After each song a clockwork must stop by itself and wait for a pull on its start rod. One lever does both. Positions in mm from its pivot, seen from above:

- It sits on a hub of 3.22 mm diameter and turns with it.
- A cam at (-19, 2), of 9 mm radius, has one notch 2 mm deep. In the notch, the lever must stop the train; on the rim, it must let it run.
- A crank at (6.7, -11.8) carries a 1 mm pin that sweeps round anticlockwise between 2.8 and 4.9 mm from the crank's axis. Caught, it presses with 2.7 N mm.
- The start rod's head, 8 mm across, moves along y = -20.5 from x = -4 to -1 and must lift the lever out.
- A light spring, hooked to a post at (-10.9, -14.8), pulls the lever toward the cam.
- Larger cams right above and below that one leave 1.5 mm of height.

120 a year, for 10,000 stops each.

Four tasks in one plane suggest a flat lever with several arms. It is laser-cut from 0.8 mm spring steel, which resists wear at nose and catch and leaves room above and below. The hub's hole is reamed to 3.2 mm for the press fit.

The nose is a hook of 0.25 mm tip radius that enters the notch nearly along the cam's radius. Its drop turns the lever by 8.3°.

That swings the catch, 12.35 mm from the pivot, by 1.8 mm into the pin's path. The catch is a straight bar 1.4 mm wide. It meets the pin 4.4 mm from the crank's axis, where the pin moves straight toward the pivot. The thrust of 2.7 / 4.4 = 0.6 N therefore runs along the bar and cannot turn the lever, so the light spring is enough.

A third arm reaches 20.5 mm to the start rod's head, and a small ear takes the spring.

The model, in CadQuery:

```python
"""Stop lever. Its nose drops into the stop cam's notch, and the crank's pin then runs against the end of its catch."""

import math
import cadquery as cq

START_Y = -19.5
BARREL = (9, 3)
MODULE = 0.3
BARREL_TEETH = 120
WHEEL_TEETH = 60
LEAVES = 10
FIRST_BEARING = -38
CRANK_BEARING = -10
LEVER_T = 0.8
HUB_D = 3.2
BOSS_R = 2.4
EAR_R = 0.8
STOP_PIVOT = (28, 1)
STOP_CAM_R = 9


def polar(r, angle, about=(0, 0)):
    return about[0] + r * math.cos(math.radians(angle)), about[1] + r * math.sin(math.radians(angle))


def less(p, q):
    return p[0] - q[0], p[1] - q[1]


def bearing(p, about=(0, 0)):
    return math.degrees(math.atan2(p[1] - about[1], p[0] - about[0]))


def swung(p, about, angle):
    return polar(math.dist(p, about), bearing(p, about) + angle, about)


def strap(*knots):
    """A lever's arm through round knots (x, y, radius), with straight flanks between them."""
    body = cq.Workplane("XY")
    for a, b in zip(knots, knots[1:]):
        way, spread = bearing(b, a), math.degrees(math.acos((a[2] - b[2]) / math.dist(a[:2], b[:2])))
        link = (
            cq.Workplane("XY")
            .moveTo(*polar(a[2], way - spread, a))
            .lineTo(*polar(b[2], way - spread, b))
            .threePointArc(polar(b[2], way, b), polar(b[2], way + spread, b))
            .lineTo(*polar(a[2], way + spread, a))
            .threePointArc(polar(a[2], way + 180, a), polar(a[2], way - spread, a))
            .close()
            .extrude(LEVER_T)
        )
        body = body.union(link) if body.solids().size() else link
    return body


FIRST = polar(MODULE * (BARREL_TEETH + LEAVES) / 2, FIRST_BEARING, BARREL)
CRANK = polar(MODULE * (WHEEL_TEETH + LEAVES) / 2, CRANK_BEARING, FIRST)
EYE_HOLE = 0.6
STOP_PULL = (27.4, -10)


def arm(pivot, *knots):
    """An arm through those knots, drawn about its pivot."""
    return strap(*[(*less(knot, pivot), knot[2]) for knot in knots])


STOP_PIN = (1, 4)
CATCH_R = 4.4
CATCH_W = 1.4
CATCH_WAY = bearing(STOP_PIVOT, CRANK) - math.degrees(math.acos(CATCH_R / math.dist(STOP_PIVOT, CRANK)))
NOSE_R = 0.25
STOP_NOSE = polar(STOP_CAM_R + NOSE_R, -54, BARREL)
START_END = (STOP_PIVOT[0], START_Y)
STOP_DROP = 8.3

p = STOP_PIVOT
end = swung(polar(STOP_PIN[0] / 2 + 0.02, CATCH_WAY + 90, polar(CATCH_R, CATCH_WAY, CRANK)), p, STOP_DROP)
catch = (
    cq.Workplane("XY")
    .box(math.dist(end, p), CATCH_W, LEVER_T, centered=(False, True, False))
    .rotate((0, 0, 0), (0, 0, 1), bearing(end, p))
)
nose_arm = arm(p, (*STOP_NOSE, NOSE_R), (*polar(3.4, bearing(STOP_NOSE, p) + 85, STOP_NOSE), 0.7), (*p, 1.2))
start_arm = arm(p, (*p, 1.2), (*START_END, 0.9))

eye = less(STOP_PULL, p)
ear = cq.Workplane("XY").moveTo(*eye).circle(EAR_R).extrude(LEVER_T)
holes = cq.Workplane("XY").circle(HUB_D / 2).moveTo(*eye).circle(EYE_HOLE / 2).extrude(LEVER_T)

result = (
    cq.Workplane("XY")
    .circle(BOSS_R)
    .extrude(LEVER_T)
    .union(catch)
    .union(nose_arm)
    .union(start_arm)
    .union(ear)
    .cut(holes)
)
```
